Switches on the side of a vehicle must not be knocked by passing racks. Their flat panel therefore sits in a recess behind an opening in the cover. This part forms the recess.

- The cover is 1.9 mm steel with a 346 × 182 mm opening.
- The panel is 338 × 174 mm and 1.9 mm thick. Four M4 screws, on 318 × 158 mm about the same centre, hold it from the front.
- The tallest device, with the panel, stands 29 mm above the seat and must stay below the cover's outer face.
- Devices and their nuts reach behind the panel within 292 × 140 mm.
- The panel comes off for service, when the back of the seat cannot be reached.
- Indoor use; 120 a year.

I fold a tray from one piece of 1.9 mm DC01, the same gauge as the cover, so that the two weld together easily. Drawing it as a seamless box would need a die, which 120 a year does not justify.

The tray is 346 × 182 mm inside, flush with the opening. Its floor lies 32 mm behind the cover's face, so the tallest device stays 3 mm below it. The panel has 4 mm of air all round.

A 302 × 146 mm window in the floor lets the devices through and leaves a rim for the panel to bear on. Four 5.4 mm holes in that rim take self-clinching M4 nuts, so the screws can be undone from the front alone.

The four walls stop 3.8 mm short of each corner. That keeps the bends from colliding, and the inside bend radius equals the sheet's thickness.

The part in build123d (millimetres):

```python
"""Panel pocket. Folded tray behind the panel opening; Z = 0 is its floor."""

from build123d import *

T_COVER = 1.9
CLINCH = {4: (5.4, 7.9), 5: (6.4, 8.7)}  # self-clinching nuts: hole, body
POCKET_W = 346
POCKET_H = 182
POCKET_DEPTH = 32
POCKET_WINDOW = (302, 146)
PANEL_SCREWS = (318, 158)
SIGNS = (-1, 1)


def grid(dx, dy, x=0, y=0):
    """The corners of a dx by dy rectangle about (x, y)."""
    return [(x + a * dx / 2, y + b * dy / 2) for a in SIGNS for b in SIGNS]


def outline(*corners):
    """A sketch through corners (x, y) or (x, y, radius)."""
    with BuildSketch() as shape:
        Polygon(*[c[:2] for c in corners], align=None)
        for x, y, *radius in corners:
            if radius:
                fillet(shape.vertices().sort_by_distance((x, y, 0))[0], radius[0])
    return shape.sketch


def bent(line, t):
    """The section of a sheet: one face runs along line, the other lies t to its left. Inner points carry their inside radius."""
    points = [Vector(p[:2]) for p in line]
    ways = [(b - a).normalized() for a, b in zip(points, points[1:])]
    near, far = [], []
    for p, given, a, b in zip(points, line, ways[:1] + ways, ways + ways[-1:]):
        q = p + Vector(-a.Y - b.Y, a.X + b.X) * (t / (1 + a.dot(b)))
        left = a.cross(b).Z > 0
        near.append((p.X, p.Y, *[r + t * left for r in given[2:]]))
        far.append((q.X, q.Y, *[r + t * (not left) for r in given[2:]]))
    return outline(*near, *far[::-1])


def boss(d, z0, z1, spots=((0, 0),), on=Plane.XY, mode=Mode.ADD):
    """Cylinders on the open part, from z0 to z1 along the normal of on."""
    with BuildSketch(on.offset(z0)) as shape:
        with Locations(*spots):
            Circle(d / 2)
    extrude(shape.sketch, z1 - z0, dir=on.z_dir, mode=mode)


def bore(d, z0, z1, spots=((0, 0),), on=Plane.XY):
    boss(d, z0, z1, spots, on, Mode.SUBTRACT)


def block(w, h, z0, z1, spots=((0, 0),), r=0, on=Plane.XY, mode=Mode.ADD):
    """Rectangular pads on the open part, from z0 to z1 along the normal of on."""
    with BuildSketch(on.offset(z0)) as shape:
        with Locations(*spots):
            RectangleRounded(w, h, r) if r else Rectangle(w, h)
    extrude(shape.sketch, z1 - z0, dir=on.z_dir, mode=mode)


def pocket(w, h, z0, z1, spots=((0, 0),), r=0, on=Plane.XY):
    block(w, h, z0, z1, spots, r, on, Mode.SUBTRACT)


w, h, r, depth = POCKET_W / 2, POCKET_H / 2, T_COVER, POCKET_DEPTH - T_COVER
with BuildPart() as piece:
    for plane, half, long in ((Plane.XZ, w, h), (Plane.YZ, h, w)):
        extrude(plane * bent([(half, depth), (half, 0, r), (-half, 0, r), (-half, depth)], T_COVER), long - 2 * r, both=True)
    pocket(*POCKET_WINDOW, 0, -T_COVER, r=3)
    bore(CLINCH[4][0], 0, -T_COVER, grid(*PANEL_SCREWS))

result = piece.part
```
